- Carries the free end of a robot vacuum cleaner's main brush; the owner takes it out with the brush to remove hair.
- Datum: the brush's axis, at the inner face of a slot in the brush frame.
- Slot: at least 14 mm wide, 6.7 mm deep along the axis, open downwards. A rib closes it 7.1 mm above the axis; a removable guard closes it 12 mm below.
- Brush stub: 5.9 mm in diameter, reaching 4.6 mm into the slot, 1300 rpm.
- Bearing to be held: sintered bronze bush, 6 x 9 x 3 mm.
- Load: up to 13 N across the axis when the brush jams.
- Surroundings: dust, hair, some damp.
- 100,000 a year.

The cap has to hold a bush still, yet drop out by hand once the guard is off. A block with flat sides does both: 13.7 mm wide in the 14 mm slot, it cannot turn and needs no fastener. It reaches 7 mm above the axis and 11.95 mm below, so rib and guard hold it with 0.15 mm of play.

The bush is pressed into an 8.96 mm seat, flush with the inner face. At 13 N it carries 13 / (6 × 3) = 0.7 MPa, light for oiled bronze. Behind it, a 6.6 mm clearance hole ends in a closed wall 1.1 mm thick, which keeps dirt from the bearing's outer end.

The cap is 6.2 mm deep, 0.5 mm less than the slot. A pocket below the bush thins the heaviest part of the block to walls of under 2 mm. The section is still not even: the upper corners beside the bush stay 4.4 mm thick, against 1.1 mm at the end wall, and may sink a little as they cool. Sunken sides do no harm in the slot. Acetal slides easily in the slot and is unharmed by damp.

CAD program (build123d, mm):

```python
"""Roller cap. Holds the bush at the brush's free end; it drops into the frame's slot, and the guard keeps it there.

Drawn from the datum with y up and z along the brush's axis, into the slot. ROLLER_Y, TROUGH_Y and TROUGH_Z are
places in the robot, where y runs along the brush's axis and z is up.
"""

from build123d import *

DRAFT = 0.6
LEAD_IN = 0.3
AXLE_D = 6
BUSH_D, BUSH_LENGTH = 9, 3
ROLLER_RADIUS = 19
ROLLER_Y = (-86.5, 77.3)
TROUGH_Z = 7
TROUGH_Y = (-95, 80.2)


def outline(points, corner=0):
    if sum(a[0] * b[1] - b[0] * a[1] for a, b in zip(points, [*points[1:], points[0]])) < 0:
        points = points[::-1]
    face = Face(Wire.make_polygon(points))
    return face.fillet_2d(corner, face.vertices()) if corner else face


def rect(x0, x1, y0, y1, corner=0):
    return outline([(x0, y0), (x1, y0), (x1, y1), (x0, y1)], corner)


def faces_of(outlines):
    return [f for o in (outlines if isinstance(outlines, list) else [outlines]) for f in o.faces()]


def prism(face, z0, z1, draft=DRAFT, on=Plane.XY):
    """An outline drawn from z0 to z1; the draft narrows it on the way."""
    body = Solid.extrude(face.faces()[0].moved(Location((0, 0, z0))), (0, 0, z1 - z0))
    if draft:
        walls = [f for f in body.faces() if abs(f.normal_at().Z) < 0.5]
        body = body.draft(walls, Plane((0, 0, z0), z_dir=(0, 0, z1 - z0)), draft)
    return body.moved(on.location)


def turned(profile, at=(0, 0), on=Plane.XY):
    """A profile of (radius, height) points revolved about an upright axis."""
    section = Face(Wire.make_polygon([(-r, 0, z) for r, z in profile]))
    return Solid.revolve(section, 360, Axis.Z).moved(on.location * Location(at))


def pad(outlines, z0, z1, draft=DRAFT, on=Plane.XY):
    """Extrudes outlines from their root z0 to their tip z1."""
    add([prism(f, z0, z1, draft, on) for f in faces_of(outlines)])


def pocket(outlines, z0, z1, draft=DRAFT, on=Plane.XY):
    """Sinks outlines from their mouth z0 to their floor z1."""
    add([prism(f, z0, z1, draft, on) for f in faces_of(outlines)], mode=Mode.SUBTRACT)


def holes(places, d, z0, z1, lead=LEAD_IN, on=Plane.XY):
    """Pin holes from the mouth z0 to z1, with a lead-in."""
    mouth = [(d / 2 + lead, z0), (d / 2, z0 + (lead if z1 > z0 else -lead))] if lead else [(d / 2, z0)]
    add([turned([(0, z0), *mouth, (d / 2, z1), (0, z1)], p, on) for p in places], mode=Mode.SUBTRACT)


CAP_HALF, CAP_FACE = 7, ROLLER_Y[0] - 1.8

depth = CAP_FACE - TROUGH_Y[0] - 0.5
with BuildPart() as cap:
    pad(rect(0.15 - CAP_HALF, CAP_HALF - 0.15, TROUGH_Z - ROLLER_RADIUS + 0.05, CAP_HALF, 1.5), 0, depth)
    holes([(0, 0)], BUSH_D - 0.04, 0, BUSH_LENGTH)
    holes([(0, 0)], AXLE_D + 0.6, 0, depth - 1.1, 0)
    pocket(rect(-5, 5, TROUGH_Z - ROLLER_RADIUS + 1.8, -6.4, 1), 0, depth - 1.6)

result = cap.part
```
